We need 6,000 driven wheels a year for an 18.4 kg outdoor mower that runs in wet grass. Axial sizes count outward from the wheel's inner limit. A bearing housing 35 mm across reaches in to 10 mm. A metal hexagon, 19 mm across flats, lies in the hub from 12 to 35.5 mm and brings up to 12 N m both ways from a 12 mm shaft. A screw with an 18 mm washer clamps the hub at 38 mm. A soft tread, 230 mm inside and 245 mm outside, is moulded on from 19 to 49 mm. A turning brush sweeps the wheel; its innermost bristles, at 9 to 15 mm, reach to 111.3 mm from the axle. A removable trim cover clips on by a skirt whose lip is 76.2 mm across, at 35 to 36 mm. One wheel may have to carry the whole 180 N.

Glass-filled nylon is tough enough for kerbs, and it can be injected round the hexagon, so no fit has to be machined. Six faces, 23.5 mm long, spread 12 N m at a peak of about 9.5 MPa. The 27.5 mm hub leaves at least 2.7 mm of wall over the hexagon's corners.

A 4 mm web joins hub and rim, and eighteen ribs on its outer side stiffen it against side loads. A ring with 48 short ribs stands on the inner side; the brush's innermost bristles press about 1.5 mm into the ribs. For the cover, a second ring carries six catches, each 0.5 mm high over 18°. A window in the web under each catch lets steel from the other mould half form its underside, so the mould needs no slides there. Inside corners at the web, and between ribs and walls, have radii of 1.2 to 1.5 mm. Sharp corners round the hexagon could start cracks in the hub's thinnest wall, so all six have a radius of 0.5 mm, though the peak pressure would be only about 8.5 MPa without it. The nylon takes the hexagon's own shape, so we ask the hexagon's designer for the same 0.5 mm on its six long edges.

CAD program (FreeCAD, mm):

```python
"""Drive wheel."""

import math
import FreeCAD as App
import Part
from FreeCAD import Vector

FLOOR = 2.5
CORNER = 1.2
SHUT_OFF = 3  # degrees of lean where an opening is formed by steel that shuts on steel
TREAD_Z = (19, 49)
RIM_R = 115
RIB_RING_R, WHEEL_RIBS, SPOKES = 104, 48, 12
WHEEL_WEB_Z, WHEEL_HUB_Z, WHEEL_HUB_D = (15, 19), (12, 38), 27.5
WHEEL_INSERT, INSERT_ROUND = 19, 0.5  # across its flats, and the radius of its long edges
SNAP_R, SNAP_Z, SNAP_BEAD, SNAP_ARC = 38, 36, 0.5, 18
SHAFT_D = 12


def outline(points):
    """A face in the XY plane from corners (x, y, radius)."""
    corners, arcs, ends = [Vector(p[0], p[1], 0) for p in points], [], []
    for i, corner in enumerate(corners):
        radius = points[i][2] if len(points[i]) > 2 else 0
        if not radius:
            arcs.append(None)
            ends.append((corner, corner))
            continue
        before = (corners[i - 1] - corner).normalize()
        after = (corners[(i + 1) % len(corners)] - corner).normalize()
        half = before.getAngle(after) / 2
        back = radius / math.tan(half)
        start, end = corner + before * back, corner + after * back
        middle = corner + (before + after).normalize() * (radius / math.sin(half) - radius)
        arcs.append(Part.Arc(start, middle, end).toShape())
        ends.append((start, end))
    edges = []
    for i, arc in enumerate(arcs):
        if arc:
            edges.append(arc)
        edges.append(Part.LineSegment(ends[i][1], ends[(i + 1) % len(ends)][0]).toShape())
    return Part.Face(Part.Wire(edges))


def turned(shape, angle):
    """A copy of a shape, turned about z."""
    return shape.rotated(Vector(0, 0, 0), Vector(0, 0, 1), angle)


def revolved(points, angle=360):
    """A round solid about z from corners (r, z, radius)."""
    face = outline(points).rotated(Vector(0, 0, 0), Vector(1, 0, 0), 90)
    return face.revolve(Vector(0, 0, 0), Vector(0, 0, 1), angle)


def prism_along_x(points, x0, x1):
    """A solid from corners (y, z), from x0 to x1."""
    corners = [Vector(x0, y, z) for y, z in points]
    return Part.Face(Part.makePolygon(corners + corners[:1])).extrude(Vector(x1 - x0, 0, 0))


def rib(r0, r1, z0, z1, root=2.2):
    """A drafted rib along x from r0 to r1, with its root at z0."""
    tip = max(root - 2 * abs(z1 - z0) * math.tan(math.radians(0.6)), 0.9)
    return prism_along_x(((-root / 2, z0), (root / 2, z0), (tip / 2, z1), (-tip / 2, z1)), r0, r1)


def around(shape, count):
    return [turned(shape, 360 / count * k) for k in range(count)]


def upright_corners(solid):
    """The upright edges at which the ribs and spokes meet the round walls."""
    found = []
    for edge in solid.Edges:
        if len(edge.Vertexes) != 2:
            continue
        rise = abs(edge.Vertexes[1].Z - edge.Vertexes[0].Z)
        c = edge.CenterOfMass
        # seams lie at y = 0, and the free ends of the ribs lie outside RIM_R - 3
        if rise > 0.9 * edge.Length and abs(c.y) > 0.5 and math.hypot(c.x, c.y) < RIM_R - 3:
            found.append(edge)
    return found


def web_corners(solid, *heights):
    """The edges that lie flat at one of these heights, except the rim's own."""
    found = []
    for edge in solid.Edges:
        if not edge.Vertexes:
            continue
        v = edge.Vertexes[0]
        if math.hypot(v.X, v.Y) > RIM_R - 1:
            continue
        levels = [p.Z for p in edge.Vertexes] + [edge.CenterOfMass.z]
        if any(all(abs(level - z) < 0.01 for level in levels) for z in heights):
            found.append(edge)
    return found


SNAP_TURNS = [60 * k + 15 - SNAP_ARC / 2 for k in range(6)]


def snap_windows():
    """A window in the web under each catch for the wheel cover."""
    r, z, top = SNAP_R, WHEEL_WEB_Z[0] - 1, SNAP_Z + 0.6

    def side(at):
        return (r + 1) * math.sin(math.radians(SNAP_ARC / 2)) + (top - at) * math.tan(math.radians(SHUT_OFF))

    sector = turned(revolved(((r - 0.25, z), (r + 3.5, z), (r + 1.8, top), (r + SNAP_BEAD, top), (r, SNAP_Z)), 2 * SNAP_ARC), -SNAP_ARC)
    low, high = z - 1, top + 1
    window = sector.common(prism_along_x(((side(low), low), (side(high), high), (-side(high), high), (-side(low), low)), 0, r + 5))
    return [turned(window, turn + SNAP_ARC / 2) for turn in SNAP_TURNS]


def key_socket(across, z0, z1, round_):
    r = across / math.sqrt(3)
    points = [(r * math.cos(math.radians(60 * k)), r * math.sin(math.radians(60 * k)), round_) for k in range(6)]
    return outline(points).translated(Vector(0, 0, z0)).extrude(Vector(0, 0, z1 - z0))


(w0, w1), (h0, h1), top = WHEEL_WEB_Z, WHEEL_HUB_Z, TREAD_Z[1] - 2
hub, snap = WHEEL_HUB_D / 2, SNAP_R

wheel = revolved(((0, h0), (hub, h0), (hub + 0.2, w0), (RIB_RING_R - 3.5, w0), (RIB_RING_R - 3.1, 0), (RIB_RING_R - 0.4, 0), (RIB_RING_R, w0), (RIM_R, w0), (RIM_R, w1), (RIM_R - 0.4, top),
                  (RIM_R - 3.1, top), (RIM_R - 3.7, w1), (snap + 0.2, w1), (snap, SNAP_Z), (snap - 0.5, SNAP_Z + 4), (snap - 2.2, SNAP_Z + 4), (snap - 2.6, w1), (hub + 0.2, w1), (hub - 0.2, h1, 1.5), (0, h1)))

# the cone that ends the ribs has its seam on the far side
rib_end = RIM_R - 2.5
rib_limit = turned(Part.makeCone(rib_end, rib_end + 20 * math.tan(math.radians(2)), 20), 180)
wheel = wheel.fuse(around(rib(RIB_RING_R - 1, RIM_R - 1, w0 + 1, 0, 2.4).common(rib_limit), WHEEL_RIBS))
wheel = wheel.fuse(around(rib(snap - 1, RIM_R - 2, w1 - 1, SNAP_Z - 6, 2.4), SPOKES))
wheel = wheel.fuse(around(rib(hub - 1, snap - 1, w1 - 1, SNAP_Z, 2.4), SPOKES // 2))
wheel = wheel.removeSplitter()

wheel = wheel.makeFillet(1.5, upright_corners(wheel))
wheel = wheel.makeFillet(CORNER, web_corners(wheel, w0, w1))

catch = revolved(((snap - 1, SNAP_Z), (snap, SNAP_Z), (snap + SNAP_BEAD, SNAP_Z + 0.6), (snap + SNAP_BEAD, SNAP_Z + 1.4), (snap - 0.5, SNAP_Z + 4), (snap - 1, SNAP_Z + 4)), SNAP_ARC)
wheel = wheel.fuse([turned(catch, turn) for turn in SNAP_TURNS]).removeSplitter()
wheel = wheel.cut(snap_windows())
wheel = wheel.cut([key_socket(WHEEL_INSERT, h0, h1 - FLOOR, INSERT_ROUND),
                   Part.makeCylinder((SHAFT_D + 0.4) / 2, h1 - h0, Vector(0, 0, h0))])

result = wheel
Part.show(result)
```
